Design the output shaft of a swivel unit. Heights are from the body's underside.

Two opposed racks drive it, module 1.5, 20 degrees, with pitch lines 13.5 mm from the axis and centred at 23 mm. One tooth may see 1,500 N. The teeth run in a 31 mm pocket. Above, thirty 3.5 mm balls circle at 51.2 mm diameter, height 41.6 mm, and carry the shaft's push. A rubber seal rubs on a 50 mm diameter between 44 and 46 mm; a rubber cap with a 48.4 mm eye, 1.6 mm thick, clips on from 46.3 mm. Below, a bearing carrier screws on with M20 × 0.75 up to 5 mm and is centred on 21 mm up to 10.5 mm.

The tool sits at 50.7 mm: four M5 threads with 8 mm sleeves on a 37.5 mm circle, in line with the body, four M3 threads on a 30 mm circle, 35 degrees on from them, and a 22 mm recess. It brings 2,250 N either way with 64 N m. Cables need 15 mm through the middle. Yearly need: 1,500.

Tool flange, ball race and gear are one piece of 16MnCr5, so no joint lies between tool and teeth. It is turned, drilled, toothed and case-hardened; race, seal land and pilot are then ground in one holding, so they run true to each other. The M20 end, only 0.95 mm thick at its relief, is masked inside and out against carburising, and so are the tool threads; they would turn brittle otherwise.

Pitch lines at 13.5 mm and module 1.5 give 18 teeth. A 17.1 mm bore leaves 3.1 mm under the roots. The teeth are 21 mm long and end 3.8 mm below the head. A shaper cutter runs out into that gap; a hob would strike the 50 mm head.

The race has a 1.85 mm radius for the 3.5 mm balls and meets them at 45 degrees, since they carry push. The rim above rises to the full 50 mm.

The M5 holes stop 1.4 mm short of the head's underside, which keeps them closed to the gear space. The hole pattern is turned 5 degrees against the teeth, so it lines up with the body when both racks mesh.

CAD program (CadQuery, mm):

```python
"""Pinion."""

import math
import cadquery as cq

LEAD_IN = 0.5
EDGE = 0.2
PITCH = {3: 0.5, 4: 0.7, 5: 0.8, 8: 1.25, 12: 1, 16: 1, 18: 1, 20: 0.75}  # M12 and above are fine threads
DRILL_POINT, JIG_POINT = 140, 118
MODULE, TEETH, PRESSURE_ANGLE, BACKLASH = 1.5, 18, 20, 0.06
PITCH_R = MODULE * TEETH / 2
PINION_PHASE = 90 / TEETH  # lets both racks be the same piece
TEETH_Z0, TEETH_Z1 = 12.5, 33.5
THROUGH_D = 17.1
PINION_Z0, PINION_M, PINION_THREAD_Z, RELIEF_D, RELIEF_W = 0.5, 20, 5, 19, 1.3  # thread for the bearing carrier
PILOT_D, PILOT_PLAY, NECK_R = 21, 0.02, 1
FLANGE_D, FLANGE_Z0, FLANGE_Z1 = 50, 37.3, 50.7
RECESS_D, RECESS_H = 22, 1.5
TOOL_PCD, TOOL_M, TOOL_SEAT_D, TOOL_SEAT_H, TOOL_THREAD, TOOL_DRILL = 37.5, 5, 8, 3, 9.5, 11.2  # for 8 mm centring sleeves
SMALL_PCD, SMALL_ANGLE, SMALL_M, SMALL_SEAT_D, SMALL_SEAT_H, SMALL_THREAD, SMALL_DRILL = 30, 35, 3, 4.7, 0.8, 6, 8
CAP_GROOVE_D, CAP_Z0, CAP_Z1 = 48.8, 46.3, 47.9
MARK_D, MARK_H = 1.2, 0.3  # timing mark in the cap's groove; it faces a mark at the rear of the body as the teeth go into mesh
BALL_D = 3.5
BALL_PCD = 51.2
BALL_Z = 41.6
RACE_R, CONTACT_ANGLE = 1.85, 45  # as drawn; the balls' outer ring is pressed into the body and closes a little, which leaves 36 to 45 degrees
INNER = -1
SIDES = (-1, 1)


def tan(degrees):
    return math.tan(math.radians(degrees))


def polar(r, degrees):
    return r * math.cos(math.radians(degrees)), r * math.sin(math.radians(degrees))


def facing(at, way):
    """The place of a hole's mouth, with z pointing out of the metal."""
    return cq.Plane(origin=at, normal=way).location


def point_height(d, point=DRILL_POINT):
    return d / 2 / tan(point / 2)


def half_section(points):
    """Half the section of a round piece, from (diameter, z); a third number is the radius of the arc that ends there."""
    section = cq.Workplane("XZ").moveTo(points[0][0] / 2, points[0][1])
    for d, z, *radius in points[1:]:
        section = section.radiusArc((d / 2, z), radius[0]) if radius else section.lineTo(d / 2, z)
    return section.close()


def drilled(d, depth, point=DRILL_POINT):
    return half_section([(0, 0), (d, 0), (d, -depth), (0, -depth - point_height(d, point))]).revolve().val()


def seated_thread(seat_d, seat_h, size, thread, drill):
    """A tapped hole below a seat, with its mouth at the origin; all depths are from the mouth."""
    core, e = size - PITCH[size], EDGE
    return half_section([(0, 0), (seat_d + 2 * e, 0), (seat_d, -e), (seat_d, -seat_h),
                         (size + 2 * e, -seat_h), (size, -seat_h - e), (size, -thread),
                         (core, -thread), (core, -drill), (0, -drill - point_height(core))]).revolve().val()


def tooth_gap():
    """One involute gap of the pinion, half a pitch on from the tooth that lies on x."""
    base, root, tip = polar(PITCH_R, PRESSURE_ANGLE)[0], PITCH_R - 1.25 * MODULE, PITCH_R + 1.25 * MODULE
    involute = lambda r: math.degrees(math.sqrt((r / base) ** 2 - 1) - math.acos(base / r))
    half = lambda r: 90 / TEETH + math.degrees(BACKLASH / 2 / PITCH_R) + involute(r) - involute(PITCH_R)
    radii = [base + (tip - base) * (k / 6) ** 1.5 for k in range(7)]
    roots = [polar(root, 180 / TEETH + s * half(base)) for s in SIDES]
    flanks = [[polar(r, 180 / TEETH + s * half(r)) for r in radii] for s in SIDES]
    return (
        cq.Workplane("XY")
        .moveTo(*roots[0])
        .lineTo(*flanks[0][0])
        .spline(flanks[0][1:], includeCurrent=True)
        .lineTo(*flanks[1][-1])
        .spline(flanks[1][-2::-1], includeCurrent=True)
        .lineTo(*roots[1])
        .close()
    )


def raceway(side, shoulder_d):
    """A race's diameter and z at its bottom, and z where it meets its shoulder. Its arc touches the balls at the contact angle."""
    across, along = polar(RACE_R - BALL_D / 2, CONTACT_ANGLE)
    r, z = BALL_PCD / 2 - side * across, BALL_Z + side * along
    return 2 * (r + side * RACE_R), z, z - side * math.sqrt(RACE_R ** 2 - (r - shoulder_d / 2) ** 2)


def mark_place():
    way = cq.Vector(*polar(1, 90 - PINION_PHASE), 0)
    return way * (CAP_GROOVE_D / 2) + cq.Vector(0, 0, (CAP_Z0 + CAP_Z1) / 2), way


tip, pilot = 2 * (PITCH_R + MODULE), PILOT_D - PILOT_PLAY
race, race_z, shoulder_z = raceway(INNER, FLANGE_D)
floor, step, c, e = FLANGE_Z1 - RECESS_H, PINION_THREAD_Z + RELIEF_W, LEAD_IN, EDGE

# hollow shaft: thread, pilot, gear blank and the relief into which the tooth cutter runs
shaft = half_section([(THROUGH_D + 2 * e, PINION_Z0), (PINION_M - 2 * c, PINION_Z0), (PINION_M, PINION_Z0 + c), (PINION_M, PINION_THREAD_Z),
                      (RELIEF_D, PINION_THREAD_Z), (RELIEF_D, step), (pilot - 2 * e, step), (pilot, step + e), (pilot, TEETH_Z0 - NECK_R),
                      (pilot + 2 * NECK_R, TEETH_Z0, NECK_R), (tip - 2 * c, TEETH_Z0), (tip, TEETH_Z0 + c), (tip, TEETH_Z1), (PILOT_D + 2 * NECK_R, TEETH_Z1),
                      (PILOT_D, TEETH_Z1 + NECK_R, NECK_R), (PILOT_D, FLANGE_Z0 - NECK_R), (PILOT_D + 2 * NECK_R, FLANGE_Z0, NECK_R),
                      (THROUGH_D, FLANGE_Z0), (THROUGH_D, PINION_Z0 + e)]).revolve()
gap = tooth_gap().extrude(TEETH_Z1 - TEETH_Z0).val()
gaps = (
    cq.Workplane("XY", origin=(0, 0, TEETH_Z0))
    .polarArray(0, 0, 360, TEETH)
    .eachpoint(lambda place: gap.moved(place), useLocalCoordinates=True)
)

# head: raceway, seal land, groove for the cap, centring recess
head = half_section([(THROUGH_D, FLANGE_Z0), (race - 2 * c, FLANGE_Z0), (race, FLANGE_Z0 + c), (race, race_z),
                     (FLANGE_D, shoulder_z, RACE_R), (FLANGE_D, CAP_Z0), (CAP_GROOVE_D, CAP_Z0), (CAP_GROOVE_D, CAP_Z1),
                     (FLANGE_D, CAP_Z1), (FLANGE_D, FLANGE_Z1 - c), (FLANGE_D - 2 * c, FLANGE_Z1), (RECESS_D + 2 * c, FLANGE_Z1),
                     (RECESS_D, FLANGE_Z1 - c), (RECESS_D, floor), (THROUGH_D + 2 * c, floor), (THROUGH_D, floor - c)]).revolve()
tool_hole = seated_thread(TOOL_SEAT_D, TOOL_SEAT_H, TOOL_M, TOOL_THREAD, TOOL_DRILL)
tool_holes = (
    cq.Workplane("XY", origin=(0, 0, FLANGE_Z1))
    .polarArray(TOOL_PCD / 2, -PINION_PHASE, 360, 4)
    .eachpoint(lambda place: tool_hole.moved(place), useLocalCoordinates=True)
)
small_hole = seated_thread(SMALL_SEAT_D, SMALL_SEAT_H, SMALL_M, SMALL_THREAD, SMALL_DRILL)
small_holes = (
    cq.Workplane("XY", origin=(0, 0, FLANGE_Z1))
    .polarArray(SMALL_PCD / 2, SMALL_ANGLE - PINION_PHASE, 360, 4)
    .eachpoint(lambda place: small_hole.moved(place), useLocalCoordinates=True)
)
mark = cq.Workplane(obj=drilled(MARK_D, MARK_H, JIG_POINT).moved(facing(*mark_place())))

result = shaft.cut(gaps).union(head).cut(tool_holes).cut(small_holes).cut(mark)
```
